Two arms of 50 mm square section stick out from a column and carry an equipment shelf. This member closes their outer ends and supports the shelf plate's rim. Taking the front arm's front face as zero, the arms' middles lie at 25 and 440 mm, and the plate runs back to 780 mm; it rests on arms and rim alike. The heaviest unit weighs 182 kg on four feet, and its rear pair stands at 655 mm, behind the last arm. All joints are welded, indoors. With two in each machine, 40 are made a year.

The rim has to lie level with the arms, so it takes their height: square hollow section in S355, 50 x 50 x 4 mm. The shelf plate then rests on one plane without packing.

It is 780 mm long, flush with the front arm and with the plate's rear edge. The part behind the rear arm works as a cantilever. If it alone carried both rear feet, 890 N at 190 mm from the arm's face would give 170 N m. With a section modulus of about 9,900 mm³ that is 17 MPa.

Both ends are sawn square, and there are no holes. The saw cut, deburring of the ends by hand, the welds to arms and plate, and paint are all the work it needs.

CAD program (CadQuery, mm):

```python
"""Shelf edge, along z about its middle: the front arm's front face lies at z = -390.
SHELF_FRONT and SHELF_BACK are counted from the machine's zero, 85 before that face."""

import cadquery as cq

SHELF_TUBE = (50, 50, 4, 6)
SHELF_FRONT = 85
SHELF_BACK = 865


def hollow_bar(section, length):
    """A hollow section along z about its middle, with square ends."""
    width, height, wall, corner = section
    outer = cq.Workplane("XY").box(width, height, length).edges("|Z").fillet(corner)
    inner = (
        cq.Workplane("XY")
        .box(width - 2 * wall, height - 2 * wall, length)
        .edges("|Z")
        .fillet(corner - wall)
    )
    return outer.cut(inner)


result = hollow_bar(SHELF_TUBE, SHELF_BACK - SHELF_FRONT)
```
